Behind the tablet of a telepresence robot sits the part that everything holding the tablet is fixed to. It mounts on two posts 36 mm to each side of the middle, level with the tilt axis, each with an M5 thread. Two supports under a tablet need M3 screws 52 mm to each side, 12 and 19 mm below the axis; for phones they move to 14 mm from the middle and 38 mm higher. Sliding hooks and a top loop, on M4 bolts with 4.1 mm square necks, must adjust to devices of different widths and heights. A 48 mm wide head lies close behind, and the lower edge swings under it when the screen looks down. Devices weigh up to 0.6 kg, and a push of 17 N can come at 90 mm above the axis. 200 a year.

Everything here lies in one plane, so a flat laser-cut sheet does the job: 2 mm S355, tapped, tumbled to take off sharp edges, and powder-coated. It measures 116 x 149 mm.

Five level slots, 4.5 x 96 mm and 20.5 mm apart, let the hooks slide sideways and be set at different heights. The square necks can't turn in them, so each nut can be tightened by hand.

The slots are also the weak place. Beside each, only two strips of 10 mm remain. At the lowest slot, 32 mm above the axis, the push has a lever of 58 mm, and 17 x 58/(20 x 2²/6) = 74 MPa, far below the 355 MPa yield.

Both sets of M3 threads are in every plate, so changing from tablet to phone needs no extra part. A notch 54 mm wide and 4.5 mm deep in the lower edge gives the head more room when the screen looks down.

CAD program (CadQuery, mm):

```python
"""Holder plate."""

import cadquery as cq

STUD_Y = 36
SHEET = 2
HOLDER_X = 31
HOLDER_W = 116
HOLDER_Z = (-28, 121)
HOLDER_NOTCH = (54, 4.5)  # clears the head when the tablet looks down
SLOT_W, SLOT_L, SLOT_ZS = 4.5, 96, [32 + 20.5 * i for i in range(5)]
FINGER_Y = 52
FINGER_SCREWS = (-19, -12)
PHONE_PLACE = (14, 38)
CLEAR = {2.5: 2.9, 3: 3.4, 3.5: 4, 4: 4.5, 5: 5.5, 8: 8.5}
SIDES = (-1, 1)  # right, left
FINGER_HOLES = [(s * y, rise + z) for y, rise in ((FINGER_Y, 0), PHONE_PLACE) for s in SIDES for z in FINGER_SCREWS]

notch = (
    cq.Workplane("YZ", origin=(HOLDER_X, 0, 0))
    .moveTo(0, HOLDER_Z[0])
    .rect(HOLDER_NOTCH[0], 2 * HOLDER_NOTCH[1])
    .extrude(SHEET)
    .edges("|X")
    .fillet(2)
)

result = (
    cq.Workplane("YZ", origin=(HOLDER_X, 0, 0))
    .moveTo(0, sum(HOLDER_Z) / 2)
    .rect(HOLDER_W, HOLDER_Z[1] - HOLDER_Z[0])
    .extrude(SHEET)
    .edges("|X")
    .fillet(3)
    .cut(notch)
    .pushPoints([(0, z) for z in SLOT_ZS])
    .slot2D(SLOT_L, SLOT_W)
    .cutBlind(SHEET)
    .pushPoints([(s * STUD_Y, 0) for s in SIDES])
    .circle(CLEAR[5] / 2)
    .cutBlind(SHEET)
    .pushPoints(FINGER_HOLES)
    .circle(1.5)
    .cutBlind(SHEET)
)
```
